Drives a rubber track from a motor drum that turns inside it. It must slide on from outboard after the track is in place.

Datum: the inboard face, which lies against a separate ring; z outward.

- Drum: 137.9 diameter from z = 15.5 outward, 127 inboard of that. Its outer cover, which the pulley must pass on its way in, is 138
- Six metal sleeves, 6 diameter, stand on a 147 circle and end at z = 20.5. They carry torque and screw preload; washers 9 across lie on them.
- Track: 28 wide, outboard edge at z = 19.5. Its lugs are 8.5 high and 8 wide (z = 1.5 to 9.5), with a 4 mm nose radius and a foot about 13 long.
- Lug pitch is 29.7 on the cord line, 1.2 outside the track's inner face.
- Torque: 10 N m, 25 at peak
- Mud, grit and water
- 80 a year

The pocket count comes first. Six sleeves must pass between pockets, so it should be a multiple of six. Eighteen at 29.7 pitch put the cord at a radius of 85.2 and the pulley at 168 diameter.

Acetal runs against rubber and grit without paint or grease. The peak pull is 25 / 0.0852 = 293 N; even on one lug that is only about 6 MPa. Because the sleeves take the preload, the plastic isn't squeezed and won't creep loose.

I turn a ring 20.5 long with a 138.3 bore, then mill the pockets from the inboard face. They are 11 deep, open on that side so that they slide over the lugs, with 0.8 mm of play round the lug. The 6.1 sleeve holes sit midway between pockets, since a pocket reaches deeper than the hole's outer edge. Between the sleeves the bore is relieved to 145, which leaves 2.2 mm under a pocket. The outboard edge is stepped down to 156.

The bore is set by the motor's outer cover, which is 138. A bore of 138 would have no play over it, and the pulley couldn't be relied on to go on; 138.3 gives 0.15 mm a side. The sleeves still centre it, with 1.3 mm left between their holes and the bore.

CAD program (CadQuery, mm):

```python
"""Track pulley. Its inboard face, the brief's datum, lies at z = 32.5 here; z points outward."""

import math
import cadquery as cq

HUB_D = 138
BORE_PLAY = 0.3  # over the motor's outer cover, which the pulley passes on its way in
DRUM_PCD = 147
FLANGE_D = 156
PULLEY_FACE = 53
SLEEVE_HOLE = 6.1
PULLEY_D = 168
ROLLER_Z = (24, 50)
TRACK_Z = (24, 52)
POCKETS = 18
LUG = 8.5
GROOVE = 11
EDGE = 0.4

POCKET_Z = [(sum(TRACK_Z) + s * GROOVE) / 2 for s in (-1, 1)]


def tangent(point, radius):
    """Where a line from the point touches a circle round the origin, on the side of rising angle."""
    angle = math.atan2(point[1], point[0]) + math.acos(radius / math.hypot(*point))
    return radius * math.cos(angle), radius * math.sin(angle)


def lug(height, play=0):
    """A drive lug of the track; x points outward from the track's inner face."""
    nose = 4 - LUG
    x, y = tangent((2 - nose, 6.5 + play), 4 + play)
    return (
        cq.Workplane("XY")
        .moveTo(x + nose, -y)
        .lineTo(2, -6.5 - play)
        .lineTo(2, 6.5 + play)
        .lineTo(x + nose, y)
        .threePointArc((nose - 4 - play, 0), (x + nose, -y))
        .close()
        .extrude(height)
    )


def bore_relief(d, low, high):
    """Takes the bore back between the sleeves"""
    return (
        cq.Workplane("XY", origin=(0, 0, low))
        .circle(d / 2)
        .extrude(high - low)
        .polarArray(DRUM_PCD / 2, 0, 360, 6)
        .rect(20, 13)
        .cutBlind(high - low)
        .edges("|Z")
        .filter(lambda e: math.hypot(e.Center().x, e.Center().y) > HUB_D / 2)
        .fillet(4.5)
        .rotate((0, 0, 0), (0, 0, 1), 180 / POCKETS)
    )


def make_track_pulley():
    """Its pockets slide on over the track's lugs; the pulley ring closes them."""
    low, high = POCKET_Z
    body = (
        cq.Workplane("XY", origin=(0, 0, low))
        .circle(PULLEY_D / 2)
        .extrude(ROLLER_Z[1] - low)
        .edges("%CIRCLE")
        .chamfer(EDGE)
        .faces(">Z")
        .workplane()
        .circle(FLANGE_D / 2)
        .extrude(PULLEY_FACE - ROLLER_Z[1])
        .faces(">Z")
        .edges()
        .chamfer(EDGE)
        .faces(">Z")
        .workplane()
        .hole(HUB_D + BORE_PLAY)
        .edges("%CIRCLE")
        .edges(cq.selectors.RadiusNthSelector(0))
        .chamfer(EDGE)
    )

    # drive pockets
    pocket = lug(high - low, 0.8).val()
    pockets = (
        cq.Workplane("XY", origin=(0, 0, low))
        .polarArray(PULLEY_D / 2, 0, 360, POCKETS)
        .eachpoint(lambda loc: pocket.moved(loc), True)
    )

    sleeve_holes = (
        cq.Workplane("XY", origin=(0, 0, low))
        .polarArray(DRUM_PCD / 2, 180 / POCKETS, 360, 6)
        .circle(SLEEVE_HOLE / 2)
        .extrude(PULLEY_FACE - low)
    )

    return body.cut(pockets).cut(sleeve_holes).cut(bore_relief(145, low, ROLLER_Z[1] - 2))


result = make_track_pulley()
```
